- Top of a sensor mast on a field vehicle.
- Datum: the mast's axis at the part's underside.
- Mast: upright aluminium tube, 36 mm outside with a 3 mm wall, welded on from below.
- On top: a laser scanner of 0.45 kg, centred on the mast, with a 72 mm square base and M5 threads on a 56 mm square.
- Underneath, on one side: a stereo camera of 0.17 kg, 175 mm wide, 32 deep and 30 high. It has two M5 threads, 50 mm apart, in the middle of its top. Leave at least 30 mm between it and the mast for its plug.
- Shocks of about 5 g on rough ground.
- Sun and rain.
- Two a year.

The loads are tiny. At 5 g the camera pulls with 8 N, about 50 mm outside the mast, which is 0.4 N m. So the shape follows the two sensors, and a flat plate is enough.

I put the camera's screws 68 mm from the mast's axis. Its body then leaves 34 mm to the tube for the plug, and its screw heads stay clear of the scanner's base above. The plate runs 85 mm out on that side, 1 mm past the camera's front, so it shades the middle of the camera without cutting into its view. On the other side it ends at 58 mm. It is 96 mm wide with 8 mm corners.

It is laser-cut from 6 mm 6061-T6, holes included. That is more than the load asks for, but a thin plate would warp when the tube is welded under it, and the scanner needs a flat seat. Bare aluminium stands the weather.

CAD program (build123d, mm):

```python
"""Platform."""

import math
from build123d import *

Z = Vector(0, 0, 1)
CLEAR = {3: 3.4, 4: 4.5, 5: 5.5, 6: 6.6, 8: 9, 10: 11}


def slant(degrees):
    return Vector(math.cos(math.radians(degrees)), math.sin(math.radians(degrees)))


def grid(xs, ys):
    return [(x, y) for x in xs for y in ys]


def corners(w, h, at=(0, 0)):
    return grid((at[0] - w / 2, at[0] + w / 2), (at[1] - h / 2, at[1] + h / 2))


def flank(disc, other, inset):
    """The line that touches two discs, or the arc if the first gives its radius."""
    (a, ra), (b, rb) = ((Vector(d[0], d[1]), d[2] - inset) for d in (disc, other))
    heading, apart = math.atan2((b - a).Y, (b - a).X), (b - a).length
    if len(disc) == 3:
        out = slant(math.degrees(heading - math.acos((ra - rb) / apart)))
        return Edge.make_line(a + out * ra, b + out * rb)
    bow = disc[3] - inset
    out = -slant(math.degrees(heading + math.acos(((bow - ra) ** 2 + apart**2 - (bow - rb) ** 2) / (2 * apart * (bow - ra)))))
    centre = a - out * (bow - ra)
    return Edge.make_tangent_arc(a + out * ra, Z.cross(out), b + (b - centre) * (rb / (bow - rb)))


def outline(discs, inset=0):
    """Lines and arcs round discs (x, y, radius), anticlockwise; a fourth size is the radius of the flank that follows. A negative radius is hollow."""
    runs = [flank(a, b, inset) for a, b in zip(discs, [*discs[1:], discs[0]])]
    return Wire([e for run, on in zip(runs, runs[1:] + runs[:1]) for e in (run, Edge.make_tangent_arc(run @ 1, run % 1, on @ 0))])


def oblong(x0, x1, y0, y1, r):
    return [(x0 + r, y0 + r, r), (x1 - r, y0 + r, r), (x1 - r, y1 - r, r), (x0 + r, y1 - r, r)]


MAST_PLATE = 6
PLATFORM, SCANNER_SCREWS, STEREO_AT, STEREO_SCREWS = oblong(-85, 58, -48, 48, 8), corners(56, 56), -68, (-25, 25)
shape = outline(PLATFORM)
t = MAST_PLATE
holes = [(CLEAR[5], SCANNER_SCREWS + grid([STEREO_AT], STEREO_SCREWS))]
windows = ()

with BuildPart() as sheet:
    with BuildSketch():
        add(Face(shape))
        for d, places in holes:
            with Locations(*places):
                Circle(d / 2, mode=Mode.SUBTRACT)
        for window in windows:
            add(Face(window), mode=Mode.SUBTRACT)
    extrude(amount=t)

result = sheet.part
```
